- Holds a magnetic sensor on the front of a robot's shoulder housing, to tell when the folded arm is in its dock.
- Datum: the sensor's axis where it meets the housing's front face.
- Sensor: 6 mm in diameter, 12 mm long, lead at the back; switches at 3 mT.
- The housing's 2 mm panel has a 7 mm hole on the axis for the lead, and 3.4 mm holes 16 mm above and below it, for 2.9 x 9.5 mm tapping screws from inside.
- The docked arm's surface comes to 21 mm from the panel. A magnet of 10 x 2 mm lies 2.4 mm under that surface, centred on the axis.
- The arm must not touch the block. Guests and operators will.
- 150 a year, indoors.

The sensor should come close to the magnet without the arm hitting its holder. At 14 mm deep, the block leaves 7 mm to the docked arm. The sensor's tip is then nearly 12 mm from the magnet, where a neodymium disc of that size gives about 13 mT, four times what the sensor needs.

The sensor sits in a 6.1 mm hole, 12 mm deep from behind. That leaves a 2 mm skin over its tip, thin enough for the field and closed against fingers. The sensor is glued in, since it could slip back through the panel's 7 mm hole.

The block is 14 x 47 mm, long enough for a screw above and below the sensor. Both go into 2.3 mm pilot holes, 9 mm deep, so no screw shows in front. Rounded corners and a 1.5 mm chamfer suit hands. It is printed in black ASA, on its back, and needs no support.

The model, in build123d:

```python
"""Dock block, placed as on the housing: z is up, the front faces -Y, and the brief's datum lies at (3, -56, 76)."""

from build123d import *

Y = Vector(0, 1, 0)
CUT = Mode.SUBTRACT
PILOT = 2.3


def aim(point, way):
    """A place at point whose z axis runs along way: where a screw's head bears."""
    return Plane(point, z_dir=way).location


SHEET_T = 2
SENSOR_SEAT = 6.1
CASE_Y = 56
CASE_IN = CASE_Y - SHEET_T
HOOK_X = -85
HOOK_W = 15
HOOK_TOP = 113
DOCK_DEPTH = 14
BLOCK_X, BLOCK_Z, BLOCK_SIZE = 3, 76, (14, 47)
DOCK_SCREWS = [aim((x, -CASE_IN, z), Y) for x, z in ((HOOK_X, HOOK_TOP - 10), (HOOK_X, 55), (BLOCK_X, BLOCK_Z + 16), (BLOCK_X, BLOCK_Z - 16))]
HOOK_SENSOR = (-65, HOOK_TOP - HOOK_W / 2)
DOCK_SENSORS = [aim((x, -CASE_Y, z), Y) for x, z in (HOOK_SENSOR, (BLOCK_X, BLOCK_Z))]


def rod(d, z0, z1, mode=Mode.ADD):
    with Locations((0, 0, (z0 + z1) / 2)):
        Cylinder(d / 2, abs(z1 - z0), mode=mode)


def drill(places, d, depth, start=0):
    """Holes from start below each screw place, depth deep."""
    with Locations(*places):
        rod(d, -start, -start - depth, CUT)


def rounded(x0, x1, y0, y1, radius, plane=Plane.XY):
    """A sketch of a rectangle with round corners."""
    with BuildSketch(plane) as sketch:
        with Locations(((x0 + x1) / 2, (y0 + y1) / 2)):
            RectangleRounded(abs(x1 - x0), abs(y1 - y0), radius)
    return sketch.sketch


DOCK_FACE = Plane.XZ.offset(CASE_Y)

width, height = BLOCK_SIZE
with BuildPart() as block:
    extrude(rounded(BLOCK_X - width / 2, BLOCK_X + width / 2, BLOCK_Z - height / 2, BLOCK_Z + height / 2, 6, DOCK_FACE), DOCK_DEPTH)
    chamfer(block.faces().sort_by(Axis.Y)[0].edges(), 1.5)
    drill(DOCK_SCREWS[2:], PILOT, 9, SHEET_T)
    drill(DOCK_SENSORS[1:], SENSOR_SEAT, 12)

result = block.part
```
